The screw of a bench vise pulls the front jaw toward a fixed Tr20x4 nut over 170 mm of travel. Lengths are from the face that pushes the jaw. A 3 mm washer, 21 mm bore, lies against that face, and the jaw's bore is 20.5 mm. Behind the jaw a spring and second washer are retained by a 4 mm split pin at 53 mm. The nut's thread lies between 121 and 155 mm with the jaws closed, and 170 mm further along when fully open. A 12 mm handle bar slides crosswise through the front end and applies 42 Nm, giving a 12.7 kN pull. Damp hands and filings are usual. The shop can neither upset a head on a long bar nor roll this thread; 5,000 a year.

With no way to upset the head, the whole part is turned from 30 mm bright C45 bar. That makes chips of about 1.2 kg, but needs no joint between head and shank. The thread is cut, and zinc plating resists damp.

The 30 mm head leaves 4.5 mm of bearing face around the washer's bore and room for a 12.3 mm cross hole. Its outer end is rounded to 4 mm for the hand.

The shank is 20 mm in diameter and 328 mm long. Its last 212 mm is threaded, starting at 116 mm. The thread therefore already fills the nut with the jaws closed and still reaches through it at full opening.

An 8 mm wide relief, 15 mm in diameter, lets the threading tool run out. It is the thinnest section: 12,700 / 177 = 72 MPa in tension. The pin hole at 53 mm lies in the plain shank, well ahead of the thread.

The model, in CadQuery:

```python
"""Spindle. Along Z, with the underside of the head on z = 0."""

from math import radians, tan
import cadquery as cq

RAIL_X = -42
SPOT_X = -63
THREAD_D = 20
LEAD = 4
THREAD_DEPTH = 2.25
FLANK = 15
ROOT_W = 1.4  # at the bottom of either groove: pitch diameters 17.74 (7e) and 18.26 (7H)
SHANK_L, THREAD_L, RELIEF_W = 328, 212, 8
SPINDLE_HEAD_D, SPINDLE_HEAD_L, SPINDLE_HEAD_R, HANDLE_AT = 30, 31, 4, 13
WASHER = (21, 37, 3)
PIN_D = 4
SPRING_L = 24
PIN_AT = WASHER[2] + RAIL_X - SPOT_X + SPRING_L + WASHER[2] + PIN_D / 2
HANDLE_HOLE = 12.3


def slope(degrees):
    return tan(radians(degrees))


def thread_grooves(root_r, way, start, turns):
    """Turns of a right-hand trapezoidal groove about Z; it opens outward (way 1) or inward (-1)."""
    depth = THREAD_DEPTH + 0.25
    mouth_r, mouth_w = root_r + way * depth, ROOT_W + 2 * depth * slope(FLANK)
    path = cq.Wire.makeHelix(LEAD, LEAD, root_r)
    turn = (
        cq.Workplane("XZ")
        .polyline([(root_r, -ROOT_W / 2), (mouth_r, -mouth_w / 2), (mouth_r, mouth_w / 2), (root_r, ROOT_W / 2)])
        .close()
        .sweep(path, isFrenet=True)
        .val()
    )
    return cq.Workplane().newObject([turn.moved(cq.Location((0, 0, start + n * LEAD))) for n in range(turns)])


r, root = THREAD_D / 2, THREAD_D / 2 - THREAD_DEPTH
start = SHANK_L - THREAD_L
spindle = (
    cq.Workplane("XZ")
    .moveTo(0, -SPINDLE_HEAD_L)
    .lineTo(SPINDLE_HEAD_D / 2 - SPINDLE_HEAD_R, -SPINDLE_HEAD_L)
    .tangentArcPoint((SPINDLE_HEAD_R, SPINDLE_HEAD_R))
    .lineTo(SPINDLE_HEAD_D / 2, 0)
    .lineTo(r, 0)
    .lineTo(r, start - RELIEF_W)
    .lineTo(root - 0.25, start - RELIEF_W)
    .lineTo(root - 0.25, start)
    .lineTo(r, start)
    .lineTo(r, SHANK_L - 2.5)
    .lineTo(r - 2.5, SHANK_L)
    .lineTo(0, SHANK_L)
    .close()
    .revolve(360, (0, 0, 0), (0, 1, 0))
)
handle_hole = cq.Workplane("XZ").center(0, -HANDLE_AT).circle(HANDLE_HOLE / 2).extrude(SPINDLE_HEAD_D, both=True)
pin_hole = cq.Workplane("YZ").center(0, PIN_AT).circle(PIN_D / 2).extrude(THREAD_D, both=True)
spindle = spindle.cut(handle_hole).cut(pin_hole)

result = spindle.cut(thread_grooves(root, 1, start - LEAD, THREAD_L // LEAD + 2))
```
